A robot lifts carts from below, and this part centres the cart as it comes up and holds it while driving.

Datum: the top of the steel beam that it stands on. The beam is 6 mm thick, with a reamed 16 mm hole; below it lies a plate with an M8 thread on the same axis. The face that carries the cart is 10 mm above the datum. The cart's socket has a 44 mm bore, 25 mm deep, and may start 10 mm off centre. Before the lift, the cart's rails pass 40 mm above the datum.

An emergency stop can put 2 kN sideways on one pin, and every pick-up scrapes its flank. The firm makes dozens of pick-ups a day, indoors. 600 a year.

The pin has to catch a socket that is 10 mm off and then hold it closely. A cone does the first: it narrows from 42 mm to 18 mm at the tip, so a 44 mm bore still catches when it is 13 mm off. A short 42 mm band, from 9 to 12 mm above the beam, does the second, with 1 mm of play all round. The tip stands at 31 mm, 9 mm below a passing rail.

Scraping decides the material. I turn the pin from 42CrMo4, harden it to 45 HRC and chrome it.

Below, a 15.8 mm spigot, 5.5 mm long, enters the beam's hole and takes the sideways force: 2 kN over 132 mm² is 15 MPa. A neck of 34 mm forms the foot. One M8 screw runs down the middle into the plate, with its head sunk 4 mm below the tip, so a worn pin is changed from above with one key.

CAD program (CadQuery, mm):

```python
"""Locating pin."""

import cadquery as cq

BEAM_T = 6
PIN_D, PIN_TIP_D, PIN_H, PIN_NECK, PIN_SPIGOT = 42, 18, 31, (34, 9), 16
CLEAR = {3: 3.4, 4: 4.5, 5: 5.5, 6: 6.6, 8: 9, 10: 11, 12: 13.5}


def profile(points):
    """The half section (radius, z) of a turned piece."""
    return cq.Workplane("XZ").polyline(points).close()


PIN_SINK, PIN_SPIGOT_L = (14, 12), BEAM_T - 0.5

(neck_d, neck_h), (sink_d, sink_h), spigot = PIN_NECK, PIN_SINK, (PIN_SPIGOT - 0.2) / 2
outside = [
    (spigot - 0.5, -PIN_SPIGOT_L),
    (spigot, 0.5 - PIN_SPIGOT_L),
    (spigot, 0),
    (neck_d / 2, 0),
    (neck_d / 2, neck_h),
    (PIN_D / 2, neck_h),
    (PIN_D / 2, neck_h + 3),
    (PIN_TIP_D / 2, PIN_H),
]
part = profile([
    (CLEAR[8] / 2, -PIN_SPIGOT_L),
    *outside,
    (sink_d / 2, PIN_H),
    (sink_d / 2, PIN_H - sink_h),
    (CLEAR[8] / 2, PIN_H - sink_h),
]).revolve(360, (0, 0, 0), (0, 1, 0))

result = part
```
